- Closes the underside of a small drone's pod and its two wing-root fairings. 200 a year.
- Datum: x from the middle, y aft, z up from the wing's chord plane. Sizes in mm.
- Front: meets a pod section at y −80, 176 wide and 96 deep. Top: meets the pod's upper skin at z 0.
- Sides: run out into wing sections at x ±135, 432 long from y −7 and 43 thick.
- Inside: frames at y 45, 142, 215 and 300, ribs along x ±135 and a tail closure from y 426. The fairings end at y 412.
- Ventral fins, 5 thick, stand at x ±129 to ±134 from y 302 aft. Their feet reach z −108, and the aircraft lies level on them and on this part: 25 N.
- Openings: camera view 30 at (0, −15), air outlet 19 at (−26, 326), a 17 button seat at (26, 326).
- Rain, −10 to 35 °C, 60 °C in storage. Mass is critical.

This is a skin over half a metre long that the frames hold in shape, so it can be very thin. ASA stands sun and 60 °C. At 200 a year a forming tool pays, and vacuum forming gives the 0.4 mm wall in one piece.

The shape has to leave a raised tool. The pod is therefore widest at the chord plane and narrows downward, and the fairings blend into it without an undercut. The belly is deepest near y 60, at z −108, level with the fins' feet.

A router then trims the edges. The skin runs from y −80 to 432. Outboard of x ±129 it stops at y 298, which leaves a slot for each ventral fin. The fairings end at y 412, while the tail's middle runs on. Inside corners have a 4 mm radius, as a sharp corner would start a tear in so thin a sheet.

The three holes are cut straight down: 30, 19 and 18 mm. The last clears the 17 mm button seat by about 0.5 mm at the closest.

CAD program (CadQuery, mm):

```python
"""Pod belly."""

import math
import cadquery as cq

SHEET = 0.4  # the pod's back, belly and hatch are longer than the printer's chamber, and are vacuum-formed in ASA
FLANGE = 0.75  # end ribs and joint flanges
GLUE = 0.1  # bond line
PLAY = 0.3  # a printed bore is so much wider than its rod
FAR = 1000  # beyond every piece
ROOT = 135
TIP = 778
ROOT_LEAD, LEAD_SWEEP, LEAD_CURVE = -7, 14, 88  # the leading edge falls back along a parabola
ROOT_TRAIL, TIP_TRAIL = 425, 355
THICKNESS, CAMBER, REFLEX = 0.1, 0.01, 0.68  # of the chord; the camber line crosses the chord at the hinge
TRAIL_THICK = 1.2
HINGE_ROOT = 290
NOSE, TAIL = -280, 437
POD_ROWS = [
    (NOSE, 0, 8, 8, 8, 2), (-260, 42, 52, -32, 8, 2), (-190, 72, 90, -68, 7, 2), (-80, 88, 105, -96, 0, 2), (60, 89, 105, -108, 0, 2),
    (200, 79, 87, -94, 0, 2.1), (290, 67, 63, -54, 0, 2.6), (350, 64, 48, -30, 0, 3), (400, 65, 38, -16, 0, 3), (421, 63, 31, -12, 0, 2.9), (TAIL, 54, 22, -9, 0, 2.8),
]
POD_SEAMS, SKIN_END = (-190, -80), TAIL - 5
FAIRING_ROWS = [(0, 34, 36), (0.3, 26, 37), (0.55, 23, 38), (0.7, 26, 33), (0.78, 25, 20), (0.86, 19, 8), (0.93, 8, 8), (0.985, 0.5, 8), (1, 0.3, 8), (1.02, 0.3, 8)]
FAIRING_STEPS = (0, 0.025, 0.055, 0.09, 0.13, 0.18, 0.24, 0.31, 0.39, 0.48, 0.57, 0.65, 0.72, 0.78, 0.83, 0.875, 0.915, 0.947, 0.972, 0.99, 1.002, 1.01, 1.016)
RAMP, RAMP_FOOT, BELLY_RAMP, FAN_END = 70, 6, 0.4, 0.6  # the least fillet at the pod; the ramp keeps this share of its height under the tail; from this station the sections stand upright
FAIRING_TRAIL, FAIRING_EDGE, FAIRING_NOTCH, TRIM_R = 412, 1.3, (74, 60), 4  # its trailing edge and the thickness there; x where that edge turns aft, and where it ends; inside corners
TOOL_FOOT, SIDE_SEAM = 2, 0.15  # each half runs so far past the chord plane before it is trimmed; the bond line between them
SILL = 46
KEEL_EDGE = ((302, -10), (352, -24), (400, -108))
KEEL_T = 5
CAMERA_Y = -15
PORT_D = 30
VENTS = ((0, -135), (-26, 326))
VENT_D = 20
STOP_AT = (26, 326)
STOP_PAD = 17
BELLY_HOLES = {"camera port": ((0, CAMERA_Y), PORT_D), "air outlet": (VENTS[1], VENT_D - 1), "stop button": (STOP_AT, STOP_PAD + 1)}
HEIGHT = 108  # of the chord plane above the belly, in level flight


def foil(t, chord, thick, camber):
    """Aft and up from the leading edge, for t from -1 (trailing edge, below) through 0 to 1 (above)."""
    u = t * t
    half = 1.45 * thick * t * (1 - u) * (1 - 0.35 * u) + TRAIL_THICK / 2 * t * u
    return cq.Vector(0, u * chord, half + 12 * camber * u * (1 - u) * (REFLEX - u))


def wing_station(x):
    """The leading point and the section's chord, thickness and camber."""
    s = (x - ROOT) / (TIP - ROOT)
    lead = ROOT_LEAD + LEAD_SWEEP * s + LEAD_CURVE * s * s
    chord = ROOT_TRAIL + (TIP_TRAIL - ROOT_TRAIL) * s - lead
    return cq.Vector(x, lead, 0), (chord, THICKNESS * chord, CAMBER * chord)


def count_to(values, at):
    """How many of the rising values do not exceed that one."""
    return sum(value <= at for value in values)


def smooth(knots, rows, at):
    """The sizes at that place, on cubic curves through the rows."""
    k = min(max(count_to(knots, at), 1), len(knots) - 1) - 1
    t, h = (at - knots[k]) / (knots[k + 1] - knots[k]), knots[k + 1] - knots[k]

    def slope(column, i):
        spans = [(knots[j + 1] - knots[j], column[j + 1] - column[j]) for j in (i - 1, i) if 0 <= j < len(knots) - 1]
        return sum(rise / run**2 for run, rise in spans) / sum(1 / run for run, _ in spans)

    return [(c[k] * (1 + 2 * t) + slope(c, k) * t * h) * (1 - t) ** 2 + (c[k + 1] * (3 - 2 * t) + slope(c, k + 1) * (t - 1) * h) * t * t for c in zip(*rows)]


def pod_row(y):
    """The pod's sizes at y, which close round at the nose."""
    along = lambda v: math.sqrt(max(v - NOSE, 0))
    return smooth([along(r[0]) for r in POD_ROWS], [r[1:] for r in POD_ROWS], along(y))


def pod_side(y, z):
    half, back, belly, mid, full = pod_row(y)
    high, power = (back - mid, full) if z > mid else (mid - belly, 2)
    return half * (1 - (abs(z - mid) / high) ** power) ** (1 / power) if abs(z - mid) < high else 0


def root_point(t):
    """The wing's root section; behind the hinge it thins to the fairing's trailing edge, and runs on flat."""
    lead, shape = wing_station(ROOT)
    x, y, z = (lead + foil(t, *shape)).toTuple()
    share = min(max((y - HINGE_ROOT) / (FAIRING_TRAIL - HINGE_ROOT), 0), 1) ** 3
    return x, y, z + (math.copysign(FAIRING_EDGE / 2, t) - z) * share * (2 - share)


def fairing_curve(t, up):
    """From the root's section (0) up the ramp and over the pod's side to the middle (1) of its back (up = 1) or belly (-1). These curves fan out round the leading edge."""
    rise, blend = smooth([r[0] for r in FAIRING_ROWS], [r[1:] for r in FAIRING_ROWS], t)
    rise = max(rise, FAIRING_ROWS[-1][1]) * (1 if up > 0 else 1 - (1 - BELLY_RAMP) * t * t)
    _, y, z = root_point(up * t)
    fan = math.pi / 2 * (1 - max(1 - t / FAN_END, 0) ** 2)
    at = lambda r: (y - r * math.cos(fan), z + up * r * math.sin(fan))
    reach, step = 0, 256
    while step > 1e-12:
        reach, step = reach + step * (pod_side(*at(reach + step)) > 0), step / 2

    def point(s):
        r = reach * math.sin(s * math.pi / 2) ** 2
        ramp = ROOT - RAMP * math.sqrt(r / rise) - RAMP * (r / reach) ** 4
        side = pod_side(*at(r)) + RAMP_FOOT * max(1 - math.sqrt(r / RAMP_FOOT), 0) ** 2
        return (max(ramp, side) + max(blend - abs(ramp - side), 0) ** 3 / (6 * blend**2)) * (s < 1), *at(r)

    return point


def fairing_line(t, up, count=20, fine=240):
    """Points of that curve, closer where it bends, each with the skin's outward normal."""
    curve, beside = fairing_curve(t, up), fairing_curve(t + 1e-4, up)
    shares = [math.sin(k / fine * math.pi / 2) ** 2 for k in range(fine + 1)]
    start = curve(0)
    flat = [complex(p[0], math.dist(p[1:], start[1:])) for p in map(curve, shares)]
    chords = [b - a for a, b in zip(flat, flat[1:])]
    gaps = [1 / (abs((b / a).imag) / abs(b / a) / abs(a + b) * 5 + 0.04) for a, b in zip(chords, [*chords[1:], chords[-1]])]
    for order in (range(fine), range(fine - 1, -1, -1)):
        for i, j in zip(order, order[1:]):
            gaps[j] = max(min(gaps[j], gaps[i] + 0.35 * abs(chords[j])), 1.5)
    run = [0]
    for chord, gap in zip(chords, gaps):
        run.append(run[-1] + abs(chord) / gap)
    line = []
    for k in range(count + 1):
        i = min(count_to(run, run[-1] * k / count), fine) - 1
        s = round(shares[i] + (shares[i + 1] - shares[i]) * (run[-1] * k / count - run[i]) / (run[i + 1] - run[i]), 9)
        point = cq.Vector(curve(s))
        inward = cq.Vector(curve(s + 1e-5)) - point if 0 < k < count else cq.Vector(-1, 0, 0)
        out = (cq.Vector(beside(s)) - point).normalized().cross(inward.normalized()) * up
        line.append((point, cq.Vector(out.x, out.y, out.z * (t > 0)).normalized()))
    return line


def fairing_edge(t, up, inset):
    points = [point - out * inset for point, out in fairing_line(t, up)]
    if t == FAIRING_STEPS[-1]:
        points = [cq.Vector(p.x, points[0].y, p.z) for p in points]
    ends = [cq.Vector(-1.15 * abs(a.x - b.x), 0, 0) for a, b in (points[:2], points[-2:])]
    return cq.Edge.makeSpline(points, ends, parameters=list(range(len(points))), scale=False)


def afterbody(up, inset=0):
    """The left half of the pod and its root fairing as one skin, above (1) or below (-1) the chord plane."""
    sections = [cq.Wire.assembleEdges([fairing_edge(t, up, inset)]) for t in FAIRING_STEPS]
    skin = cq.Workplane(obj=cq.Solid.makeLoft(sections)).faces("not %PLANE").val()
    middle, *_, root = sorted(skin.Edges(), key=lambda e: e.Center().x)
    front, *_, rear = sorted(skin.Edges(), key=lambda e: e.Center().y)
    sunk = lambda p: cq.Vector(p.x, p.y, -up * TOOL_FOOT)

    front_foot = front.translate(cq.Vector(0, 0, -up * TOOL_FOOT))
    feet, sides = [front_foot], [cq.Face.makeRuledSurface(front, front_foot)]
    for edge in (root, rear, middle):
        a, b = edge.startPoint(), edge.endPoint()
        foot = cq.Edge.makeLine(sunk(a), sunk(b))
        outline = [edge, cq.Edge.makeLine(b, sunk(b)), foot, cq.Edge.makeLine(sunk(a), a)]
        feet.append(foot)
        sides.append(cq.Face.makeFromWires(cq.Wire.assembleEdges(outline)))
    base = cq.Face.makeFromWires(cq.Wire.assembleEdges(feet))
    return cq.Workplane(obj=cq.Solid.makeSolid(cq.Shell.makeShell([skin, *sides, base])).fix())


def block(x=(-FAR, FAR), y=(-FAR, FAR), z=(-FAR, FAR)):
    return cq.Workplane("XY", origin=(x[0], y[0], z[0])).box(x[1] - x[0], y[1] - y[0], z[1] - z[0], centered=False)


def skin_offcut():
    """What is routed off behind the left fairing of the belly, which also makes way for the ventral fin."""
    (turn, end), clear = FAIRING_NOTCH, 2 * TRIM_R
    slot_x, slot_y = ROOT - FLANGE - KEEL_T - PLAY, KEEL_EDGE[0][0] - TRIM_R
    beyond = end - (turn - end) * clear / (SKIN_END - FAIRING_TRAIL)
    corners = cq.selectors.NearestToPointSelector((turn, FAIRING_TRAIL, 0)) + cq.selectors.NearestToPointSelector((slot_x, slot_y, 0))
    return (
        cq.Workplane("XY", origin=(0, 0, -SILL))
        .polyline([
            (beyond, SKIN_END + clear), (turn, FAIRING_TRAIL), (slot_x, FAIRING_TRAIL),
            (slot_x, slot_y), (ROOT + clear, slot_y), (ROOT + clear, SKIN_END + clear),
        ])
        .close()
        .extrude(2 * SILL)
        .edges(corners)
        .fillet(TRIM_R)
    )


def make_pod_belly():
    # the straight edges leave a bond line
    room = block(x=(-FAR, ROOT - GLUE), y=(POD_SEAMS[1] + GLUE, SKIN_END), z=(-FAR, -SIDE_SEAM / 2))
    belly = (
        afterbody(-1)
        .intersect(room)
        .cut(skin_offcut())
        .cut(afterbody(-1, SHEET))
        .mirror("YZ", union=True)
    )
    for at, d in BELLY_HOLES.values():
        belly = belly.cut(cq.Workplane("XY").moveTo(*at).circle(d / 2).extrude(-HEIGHT - 1))
    return belly


result = make_pod_belly()
```
